- Keeps fingers away from a motor pulley and from both places where its belt runs on.
- Datum: top of the 3 mm motor plate, and the pulley's axis; +y points to the driven wheel.
- Pulley: 16 mm outside, from 2 to 22 mm above the plate.
- Belt: 10 mm wide, from 3.5 to 13.5 mm up. Its strands start 6.4 mm either side of the axis and spread 25° each from +y.
- The plate is 88 × 60 mm, centred on the axis. It slides to tension the belt, and the pulley moves with it. Its four clamp screws, at (±34, ±20) with 9.5 mm heads, must stay free. Two M3 threads through it, at (±20, 0), take the guard's screws.
- A fixed ring begins 51 mm away on +y, 31 mm above the plate.
- It goes on after the belt has been tightened.
- Indoors. 10 a year.

Because it goes on last, the guard has to drop over a belt that is already tight. So it is a hood, open below, with a slot for each strand that starts at its lower edge.

In plan it is a wedge that follows the strands, 30 mm long toward the wheel, which stops 21 mm short of the ring. The pulley moves with the plate, so the room round it needs no travel: 11 mm radius leaves 3 mm. Inside it is 22.6 mm high, just over the pulley's 22 mm. The slots are 6 mm wide and 17.6 mm high, 4 mm above the belt. The hood ends at the plate's edge, 30 mm from the axis, so that its end wall stands on the plate. A hood of 44 mm would be open below past that edge. That would leave a gap of 11.6 mm between the plate and the end wall, where a finger can come up from underneath and reach the pulley, only 22 mm further in. The slots keep fingers out too: ISO 13857 asks for 20 mm behind a slot of 6 to 8 mm, and the pulley lies more than 22 mm behind these.

It is printed in PETG with 2.4 mm walls, lid down on the bed. The two screw ears then overhang and need support. They sit at ±20 mm and end at 24.5 mm, inside the clamp screws' heads.

The part in OpenSCAD (millimetres):

```openscad
// Turntable belt guard. Drops over the pulley and both nips once the belt is tight. The wheel lies toward +y.

$fn = 96;
eps = 0.01;

CLEAR = 3.4;  // M3 clearance hole, ISO 273 medium
BELT_PITCH = 2;
PULLEY_TEETH = 20;
GUARD_EAR = 3.2;

// belt covers
HOOD_WALL = 2.4;
HOOD_LID = 2;
HOOD_GAP = 6;

DRIVE_HOOD_R = 11;
DRIVE_HOOD_L = 30;  // its end wall stands on the plate's edge
DRIVE_HOOD_H = 24.6;
DRIVE_HOOD_P = 40;

TABLE_TEETH = 520;
TABLE_BELT = 680;

function pitch_r(teeth) = teeth * BELT_PITCH / (2 * PI);

function strand_angle(teeth, c) = asin((pitch_r(teeth) - pitch_r(PULLEY_TEETH)) / c);

// The length of an endless belt around a wheel and its motor's pulley, c apart.
function belt_length(teeth, c) =
    let (a = strand_angle(teeth, c))
    2 * c * cos(a) + PI * (pitch_r(teeth) * (1 + a / 90) + pitch_r(PULLEY_TEETH) * (1 - a / 90));

// The distance from a wheel to its motor, for an endless belt of so many teeth.
function centres(teeth, belt, c, steps = 30) =
    steps == 0 ? c :
    centres(teeth, belt,
            c - (belt_length(teeth, c) - belt * BELT_PITCH) / (2 * cos(strand_angle(teeth, c))),
            steps - 1);

TABLE_C = centres(TABLE_TEETH, TABLE_BELT, TABLE_BELT * BELT_PITCH / 2);
DRIVE_HOOD_SCREWS = [for (s = [-1, 1]) [s * DRIVE_HOOD_P / 2, 0]];

spread = strand_angle(TABLE_TEETH, TABLE_C);
under = DRIVE_HOOD_H - HOOD_LID;

// The room of a pulley at the origin and of both strands of its belt, which leave toward +y.
module wedge(r, spread, length) {
    x = r * cos(spread);
    y = -r * sin(spread);
    end = x + (length - y) * tan(spread);
    hull() {
        circle(r);
        polygon([[x, y], [end, length], [-end, length], [-x, y]]);
    }
}

module ears() {
    difference() {
        hull()
            for (p = DRIVE_HOOD_SCREWS) translate(p) circle(d = 9);
        for (p = DRIVE_HOOD_SCREWS) translate(p) circle(d = CLEAR);
    }
}

difference() {
    union() {
        linear_extrude(DRIVE_HOOD_H)
            wedge(DRIVE_HOOD_R + HOOD_WALL, spread, DRIVE_HOOD_L);
        linear_extrude(GUARD_EAR)
            ears();
    }

    translate([0, 0, -eps])
        linear_extrude(under + eps)
            wedge(DRIVE_HOOD_R, spread, DRIVE_HOOD_L - HOOD_WALL);

    // the belt's two ways out
    for (s = [-1, 1])
        rotate([0, 0, -s * spread])
            translate([s * pitch_r(PULLEY_TEETH) - HOOD_GAP / 2, 0, -eps])
                cube([HOOD_GAP, 2 * DRIVE_HOOD_L, under - 5 + eps]);
}
```
